This lid covers the top tray on one side of a tool box; a mirrored lid meets it at the box's centre. Take the hinge axis as datum. The tray's outer wall is 24 mm outward, its rim 39 mm up and the box's centre plane 76 mm inward. The hinge is two 6 mm pins on bosses whose faces are 502.4 mm apart.

Just outside the bosses, a link's end reaches 35 mm up at 58 mm inward, and a handle pivot 10 mm across sits 34 mm inward, 27 mm up. The handle's legs run 2.2 mm off the boss faces. A padlock tab with a 30 × 20 mm foot goes at the middle of the free edge.

Open, the lid leans on the tray below, whose closing movement must push it back up. Hands work its edges daily. 100,000 a year.

Clearing the tray as it swings sets the lid's height. The outer corners of the tray's end rims, 22.2 mm outward, are 44.9 mm from the hinge, and the inside of the roof passes at 46.3 mm.

It is 0.8 mm DC01, powder coated. One stroke on a notched blank presses two raised panels and folds the skirt and cheeks. The corners between them are notched open, so nothing is deep drawn. The ear holes are pierced after folding, so that they line up.

The panels stiffen the roof. The 104 mm band between them stays low and gives the padlock tab a flat seat. The cheeks' lower edges pass over the link's end and round the handle pivot, then run down to an ear of 9.5 mm radius at each hinge.

The free edge has an 8 mm hem, which is safe to hold and rests on the tray's end rims. The skirt splays 12°, so the closing tray meets a ramp, and its 5 mm hem keeps a cut edge off the paint.

CAD program (CadQuery, mm):

```python
"""Lid. The shell, its free edge and its skirt hemmed to the inside."""

from math import acos, atan2, cos, hypot, radians, sin, tan
import cadquery as cq

LENGTH = 500
BASE_W = 200
TRAY_W, TRAY_H = 98, 49
SPACING = 25
LOW_Z = 10
BOSS_H = 1.2
SHOULDER_D = 6
EYE_D = SHOULDER_D + 0.35
BOSS_Y = LENGTH / 2 + BOSS_H
LID_T, LID_R, LID_PLAY = 0.8, 2, 0.4
LID_Y = BOSS_Y + LID_PLAY + LID_T
LID_SEAM = 0.6  # between the two shut lids
HEM_R, EDGE_HEM = 1.5 * LID_T, 8  # outer radius of a hem, and its width along the free edge
HEEL_HEM = 5  # the skirt is hemmed too, as it bears on the middle tray
LIP_Z = TRAY_H - LOW_Z + 2 * HEM_R
FREE_X, CREASE_X, CREASE_R = LID_SEAM / 2 - (BASE_W - TRAY_W) / 2 - SPACING, -52, 20
RIDGE, ROOF_SLOPE = (-3, 48.2), 9
EAVE_X, EAVE_R, CORNER_R = 25, LID_R + LID_T, 3
SKIRT_H, SKIRT_SLOPE = 14, 12
BAND_W, LEDGE = 104, 5
PANEL_X, PANEL_R, PANEL_DRAFT = -58, 11, 25
EAR_R, SCOOP, SCOOP_R = 9.5, (-28, 44), 15
CHEEK, TIP_X = (-55, 36), -73  # the cheek passes over the long link's end
EAVE = cq.Plane(
    origin=(EAVE_X, 0, RIDGE[1] - (EAVE_X - RIDGE[0]) * tan(radians(ROOF_SLOPE))),
    xDir=(sin(radians(SKIRT_SLOPE)), 0, -cos(radians(SKIRT_SLOPE))),
    normal=(0, -1, 0),
)  # x runs down the skirt's outer face
HEEL = cq.Plane(EAVE.toWorldCoords((SKIRT_H, -HEM_R)), EAVE.xDir, EAVE.zDir)
FREE_EDGE = cq.Plane((FREE_X + HEM_R, 0, LIP_Z - HEM_R), (-1, 0, 0), (0, -1, 0))
HEMS = [(FREE_EDGE, -1, EDGE_HEM), (HEEL, 1, HEEL_HEM)]  # centre, the side that the sheet comes in on, width


def skirt_point(down, out):
    """A point of the XZ section, given down the skirt from the eave and out from its face."""
    point = EAVE.toWorldCoords((down, out))
    return point.x, point.z


def lid_form():
    """The solid that the lid's outside encloses, run out past its edges."""
    run_out, bottom, top = FREE_X - 2 * EDGE_HEM, -2 * EAR_R, LIP_Z + 15
    band_top = (2 * RIDGE[0] - CREASE_X, 2 * RIDGE[1] - LIP_Z)
    slope = radians(ROOF_SLOPE)
    roof = cq.selectors.ParallelDirSelector(cq.Vector(sin(slope), 0, cos(slope)))
    panel_l = LID_Y - LEDGE - BAND_W / 2
    panel_w = EAVE_X + LEDGE - PANEL_X

    form = (
        cq.Workplane("XZ", origin=(0, LID_Y, 0))
        .polyline([(run_out, bottom), (band_top[0], bottom), band_top, (CREASE_X, LIP_Z), (run_out, LIP_Z)])
        .close()
        .extrude(2 * LID_Y)
        .edges(cq.selectors.NearestToPointSelector((CREASE_X, 0, LIP_Z)))
        .fillet(CREASE_R)
    )
    panel_y = (BAND_W + panel_l) / 2
    outlines = (
        cq.Sketch()
        .push([(panel_w / 2, -panel_y), (panel_w / 2, panel_y)])
        .rect(panel_w, panel_l)
        .reset()
        .vertices()
        .fillet(PANEL_R)
    )
    panels = (
        cq.Workplane("XY", origin=(PANEL_X, 0, LIP_Z - LID_R))
        .placeSketch(outlines)
        .extrude(top - LIP_Z + LID_R, taper=PANEL_DRAFT)
    )
    form = form.union(panels)

    # The panels' feet are rounded first; roof and skirt are then cut, and their edges rounded
    form = (
        form.edges()
        .filter(lambda e: 1 < abs(e.Center().y) < LID_Y - 1 and e.BoundingBox().zmax < top - 1)
        .fillet(LID_R)
    )
    skirt_end = skirt_point(LENGTH, 0)
    under_roof = (
        cq.Workplane("XZ", origin=(0, LENGTH, 0))
        .polyline([
            (-LENGTH, RIDGE[1] + (RIDGE[0] + LENGTH) * tan(slope)),
            skirt_point(0, 0),
            skirt_end,
            (-LENGTH, skirt_end[1]),
        ])
        .close()
        .extrude(2 * LENGTH)
    )
    form = form.intersect(under_roof)
    form = form.faces(roof).edges("<X").first().fillet(EAVE_R)
    form = form.edges(">>X[-2]").fillet(CORNER_R)
    form = form.faces(roof).edges(">X").fillet(EAVE_R)
    return form.solids()


def ear_tangent(point, way):
    """Where a straight edge from the point runs into the round of the ear."""
    turn = atan2(point[1], point[0]) + way * acos(EAR_R / hypot(*point))
    return EAR_R * cos(turn), EAR_R * sin(turn)


def cheek_outline():
    """The corners of a cheek's cut edge, from the skirt round the ear to the free edge."""
    back = skirt_point(SKIRT_H, -CORNER_R)
    return back, ear_tangent(back, -1), ear_tangent(SCOOP, 1), SCOOP, CHEEK, (TIP_X, CHEEK[1]), (FREE_X + HEM_R, LIP_Z - EAVE_R)


def lid_shell():
    """Roof with two raised panels, and the skirt and cheeks folded down from it, up to where the hems begin."""
    back, rear, front, *edge = cheek_outline()
    heel, over = skirt_point(SKIRT_H, CORNER_R), 2 * LIP_Z
    shell = lid_form().faces("<Z or <X").shell(-LID_T)

    side = (
        cq.Workplane("XZ", origin=(0, LENGTH, 0))
        .moveTo(*front)
        .threePointArc((0, -EAR_R), rear)
        .polyline([back, heel, (heel[0], over), (edge[-1][0], over), *edge[::-1]], includeCurrent=True)
        .close()
        .moveTo(0, 0)
        .circle(EYE_D / 2)
        .extrude(2 * LENGTH)
    )
    for corner, radius in zip(edge, (SCOOP_R, SCOOP_R, LID_T)):
        side = side.edges(cq.selectors.NearestToPointSelector((corner[0], 0, corner[1]))).fillet(radius)

    # The corners between skirt and cheeks are notched open
    notches = (
        cq.Workplane(EAVE)
        .pushPoints([(CORNER_R + LID_T, 0, -LID_Y), (CORNER_R + LID_T, 0, LID_Y)])
        .box(SKIRT_H, 2 * CORNER_R, 2 * CORNER_R, centered=(False, True, True))
    )
    return shell.intersect(side).cut(notches)


lid = lid_shell()
for centre, side, width in HEMS:
    outer, inner = side * HEM_R, side * (HEM_R - LID_T)
    hem = (
        cq.Workplane(centre)
        .workplane(offset=CORNER_R - LID_Y)
        .moveTo(0, outer)
        .threePointArc((HEM_R, 0), (0, -outer))
        .lineTo(HEM_R - width, -outer)
        .lineTo(HEM_R - width, -inner)
        .lineTo(0, -inner)
        .threePointArc((HEM_R - LID_T, 0), (0, inner))
        .close()
        .extrude(2 * (LID_Y - CORNER_R))
    )
    lid = lid.union(hem)

result = lid
```
